The piston of an electric actuator joins the ball nut to a hollow rod and slides in the barrel. Datum: its front face, on the axis. Every millimetre of length costs stroke.

- Barrel: 41 mm bore with two opposite grooves, 8.3 mm wide.
- Rod: 25 mm outside, 20.5 mm bore, ending in 11 mm of M24 x 1 behind a 2 mm relief. Its end face lies 18 mm behind the datum.
- Ball nut: body 24 x 21 mm; its flange seats on the rear face with four M4 screws on a 32 mm circle, two of them in line with the keys. The 12 mm screw passes through.
- Two split wear rings, 38 mm bore, 8 mm wide, as far apart as possible.
- Two keys, 32 x 8 mm with round ends, their undersides 15.5 mm from the axis, each with two M2.5 screws 9 mm apart.
- Magnet ring, 37 mm bore, 4 mm wide, well ahead of the steel nut.
- Air in the rod must escape.
- Thrust 680 N; 3,500 N on the front face in a crash. 600 a year.

Most of this piece is round and concentric, so it is turned from 6061-T6; pockets and holes are milled afterwards. At 40.2 mm it clears the bore by 0.4 mm all round, and only the rings touch the bore.

The 62 mm length has the rod's socket in front and the nut's seat behind. A 25 mm pilot, 5.5 mm deep, centres the rod. Nine turns of thread hold it, and its end seats on a shoulder at 18 mm.

The wear ring grooves start 2 and 52 mm from the front, which puts the rings' middles 50 mm apart. The magnet's groove lies just behind the front ring, and the magnet ends 25 mm ahead of the nut.

The key pockets sit between the rings. Their M2.5 holes lie ahead of the nut's body, where there is 5.25 mm of wall to tap. Four M4 threads in the rear face take the flange.

A 3 mm hole between the rings lets the rod's air out into the barrel.

CAD program (CadQuery, mm):

```python
"""Piston."""

from math import cos, radians, sin, tan
import cadquery as cq

LEAD_IN, EDGE = 0.5, 0.3  # chamfers on bores and spigots, and on small edges
DRILL_POINT = 140
PITCH = {2: 0.4, 2.5: 0.45, 3: 0.5, 4: 0.7, 6: 1}
BORE = 41  # the barrel's
GROOVE_TURN = 45
ROD_D = 25
ROD_BORE = 20.5  # the rod's, carried on through the piston as far as the nut's seat
ROD_M = 24
RELIEF_W = 2
PISTON_D, PISTON_L, PISTON_TURN = 40.2, 62, GROOVE_TURN - 90
PISTON_PILOT, PISTON_SOCKET, PISTON_VENT_D = 5.5, 18, 3
RING_ROOT = 38
RING_W = 8
RING_PLAY = 0.1
RING_ZS = (2, 52)
MAGNET_BORE = 37
MAGNET_L = 4
MAGNET_Z = 11.6
KEY_W = 8
KEY_L = 32
KEY_Z = 33.5
KEY_FLOOR = 15.5
KEY_H = 6.7
KEY_ANGLES = (90, 270)
KEY_M = 2.5
KEY_SCREW_PITCH = 9
NUT_D = 24
NUT_BODY_L = 21
NUT_PCD = 32
NUT_M = 4
NUT_THREAD = 7.5
NUT_DRILL = 10
NUT_SEAT_Z = PISTON_L - NUT_BODY_L - LEAD_IN
KEY_SCREW_ZS = (KEY_Z - KEY_SCREW_PITCH / 2, KEY_Z + KEY_SCREW_PITCH / 2)


def bolt_circle(d, start=0):
    return [(d / 2 * cos(radians(start + a)), d / 2 * sin(radians(start + a))) for a in range(0, 360, 90)]


PISTON_SCREWS = bolt_circle(NUT_PCD, 45 - PISTON_TURN)


def turned(points):
    """A round piece, from the (diameter, z) corners of its half section."""
    return cq.Workplane("XZ").polyline([(d / 2, z) for d, z in points]).close().revolve(360, (0, 0, 0), (0, 1, 0))


def ring(outside, bore, length, z):
    return cq.Workplane("XY", origin=(0, 0, z)).circle(outside / 2).circle(bore / 2).extrude(length)


def tap_drill(m):
    return m - PITCH[m]


def point_length(d):
    return d / 2 / tan(radians(DRILL_POINT / 2))


def tapped_hole(m, thread, drill):
    """A blind tapped hole that runs down from z = 0."""
    core = tap_drill(m)
    return turned([(0, 0), (m, 0), (m, -thread), (core, -thread), (core, -drill), (0, -drill - point_length(core))])


c, relief = LEAD_IN, PISTON_SOCKET - RELIEF_W
piston = turned([(0, 0), (PISTON_D - 2 * c, 0), (PISTON_D, c), (PISTON_D, PISTON_L - c), (PISTON_D - 2 * c, PISTON_L), (0, PISTON_L)])

# Grooves for the wear rings and the magnet
for z in RING_ZS:
    piston = piston.cut(ring(BORE, RING_ROOT, RING_W + RING_PLAY, z))
piston = piston.cut(ring(BORE, MAGNET_BORE, MAGNET_L + RING_PLAY, MAGNET_Z))

# Rod pilot, rod thread with its relief, and the ball nut's seat
piston = piston.cut(turned([
    (0, 0), (ROD_D + 2 * c, 0), (ROD_D, c), (ROD_D, PISTON_PILOT), (ROD_M, PISTON_PILOT + c), (ROD_M, relief),
    (ROD_M + EDGE, relief), (ROD_M + EDGE, PISTON_SOCKET), (ROD_BORE, PISTON_SOCKET), (ROD_BORE, NUT_SEAT_Z),
    (NUT_D, NUT_SEAT_Z), (NUT_D, PISTON_L - c), (NUT_D + 2 * c, PISTON_L), (0, PISTON_L),
]))
for x, y in PISTON_SCREWS:
    piston = piston.cut(tapped_hole(NUT_M, NUT_THREAD, NUT_DRILL).translate((x, y, PISTON_L)))

# Pockets and screw holes for the two guide keys
key_pocket = (
    cq.Workplane("YZ", origin=(KEY_FLOOR, 0, 0))
    .pushPoints([(0, KEY_Z)])
    .slot2D(KEY_L, KEY_W, 90)
    .extrude(KEY_H)
    .pushPoints([(0, z) for z in KEY_SCREW_ZS])
    .circle(KEY_M / 2)
    .extrude(-KEY_FLOOR / 2)
)
for angle in KEY_ANGLES:
    piston = piston.cut(key_pocket.rotate((0, 0, 0), (0, 0, 1), angle))

# The air in the rod passes out between the wear rings, and from there along the keys' grooves
piston = piston.cut(cq.Workplane("YZ", origin=(0, 0, KEY_Z)).circle(PISTON_VENT_D / 2).extrude(PISTON_D / 2))

result = piston
```
